Design the carriage of a vertical axis that carries a dispensing head. The datum is midway between two rail blocks, on their top faces; x points down the stroke.

- **Blocks:** M3 threads at x = ±11.5 and ±31.5, y = ±12.5.
- **Ball nut:** axis 23 mm up, on a 12 mm screw that runs right through the carriage; 24 mm body, 30 mm long; flange seat at x = 27, with four M4 screws on a 32 mm circle. The flange's flats are 30 mm apart, above and below.
- **Channel walls:** inner faces at y = ±27, outer at ±30, tops 25 mm up.
- **Fixed cover:** y = ±22, from 41 to 46 mm up.
- **Head plate:** 49 mm up, M5 at x = -36 and 20, 4 mm dowels at x = -8, all at y = ±27.5.
- **Buffers:** meet it at x = ±43, y = 19, 3 mm up.
- **Switch magnet:** 6 x 3 mm, facing down at x = 20, y = 21.

A 5 kg tool hangs 95 mm in front; peak thrust is 885 N. Thirty a year.

The cover lies between the blocks and the head, so the carriage must reach round it. I mill it from one 6061 block. The body is 52 mm wide, 1 mm clear of each wall. Above the walls it widens to 64 mm, and two ears rise past the cover with 1 mm of side gap, ending 3 mm above it.

The nut's pocket is 24.5 mm for a 24 mm nut. Screw and rail heights never agree exactly, so the nut finds its own centre and the flange is tightened last. Beyond the flange seat only a 6 mm plate goes on to x = 43. It passes 2 mm under the flange, takes two of the lower block's screws and meets the buffer.

The M3 block screws sit at the bottom of 6 mm wells, with 3 mm of metal under their heads, and go in before the nut. The tool's 49 N x 95 mm = 4.7 N m puts about 108 N on each block, 43 mm apart.

The model, in CadQuery:

```python
"""Z slider, the carriage of the vertical axis.

x and y are the brief's. z counts from the axis's mounting face, so the brief's datum, on the rail blocks, is at z = 23.
"""

import math
import cadquery as cq

BOTH = (-1, 1)
PITCH = {4: 0.7, 5: 0.8}
CLEAR = {3: 3.4}
HEAD_ROOM = {3: 6}
DOWEL = 4
LEAD_IN = 0.3
NUT_FLANGE = 10
NUT_PLAY = 0.5  # in the slider: the nut centres itself on its screw, and its flange is tightened last
WING = 50
SLIDER_TOP = 62
EAR_TOP = 72

half, screw_z = 30, 46
slider, nut_face, block_x = 43, 27, 21.5
ear_screws, ear_dowel = (-36, 20), -8
switch_y, magnet_x = 21, 20
rail_holes = (20, 25)
nut_d, nut_long, nut_circle, nut_m = 24, 40, 32, 4
inner, ear_y, cover = half - 4.5, half - 2.5, half - 8
under = 23
plate_top = under + 6
side, wing = inner + 0.5, half + 2


def tapped(body, plane, points, m, depth):
    """Blind tapped holes, with the core drill running out two pitches deeper."""
    body = body.copyWorkplane(plane).pushPoints(points).hole(m, depth)
    return body.pushPoints(points).hole(m - PITCH[m], depth + 2 * PITCH[m])


# the carriage's section, with its wings and ears
result = (
    cq.Workplane("YZ", origin=(-slider, 0, 0))
    .polyline([
        (-side, under), (side, under), (side, WING), (wing, WING),
        (wing, EAR_TOP), (cover + 1, EAR_TOP), (cover + 1, SLIDER_TOP),
        (-cover - 1, SLIDER_TOP), (-cover - 1, EAR_TOP), (-wing, EAR_TOP),
        (-wing, WING), (-side, WING),
    ])
    .close()
    .extrude(slider + nut_face)
)
plate = cq.Workplane("XY", origin=(0, 0, under)).box(
    2 * slider, 2 * side, plate_top - under, centered=(True, True, False)
)
result = result.union(plate)

# screws into the rail blocks
block_holes = [
    (s * block_x + i * rail_holes[0] / 2, j * rail_holes[1] / 2)
    for s in BOTH for i in BOTH for j in BOTH
]
for top, points in (
    (SLIDER_TOP, [p for p in block_holes if p[0] < nut_face]),
    (plate_top, [p for p in block_holes if p[0] > nut_face]),
):
    result = (
        result.copyWorkplane(cq.Workplane("XY", origin=(0, 0, top)))
        .pushPoints(points)
        .cboreHole(CLEAR[3], HEAD_ROOM[3], top - under - 3, depth=top - under)
    )

# magnet
magnet = cq.Workplane("XY", origin=(magnet_x, switch_y, under)).circle(6.1 / 2).extrude(3)
result = result.cut(magnet)

# ears
ear_face = cq.Workplane("XY", origin=(0, 0, EAR_TOP))
result = tapped(result, ear_face, [(x, s * ear_y) for x in ear_screws for s in BOTH], 5, 11)
dowels = [(ear_dowel, s * ear_y) for s in BOTH]
result = (
    result.copyWorkplane(ear_face)
    .pushPoints(dowels)
    .cskHole(DOWEL, DOWEL + 2 * LEAD_IN, 90, depth=9)
    .pushPoints(dowels)
    .hole(DOWEL - 0.2, 10)
)

# screw and nut
nut_plane = cq.Workplane("YZ", origin=(nut_face, 0, screw_z))
result = (
    result.copyWorkplane(nut_plane)
    .pushPoints([(0, 0)])
    .hole(14, slider + nut_face)
    .pushPoints([(0, 0)])
    .hole(nut_d + NUT_PLAY, nut_long - NUT_FLANGE + 1)
)
reach = nut_circle / math.sqrt(2) / 2
result = tapped(result, nut_plane, [(i * reach, j * reach) for i in BOTH for j in BOTH], nut_m, 8)
```
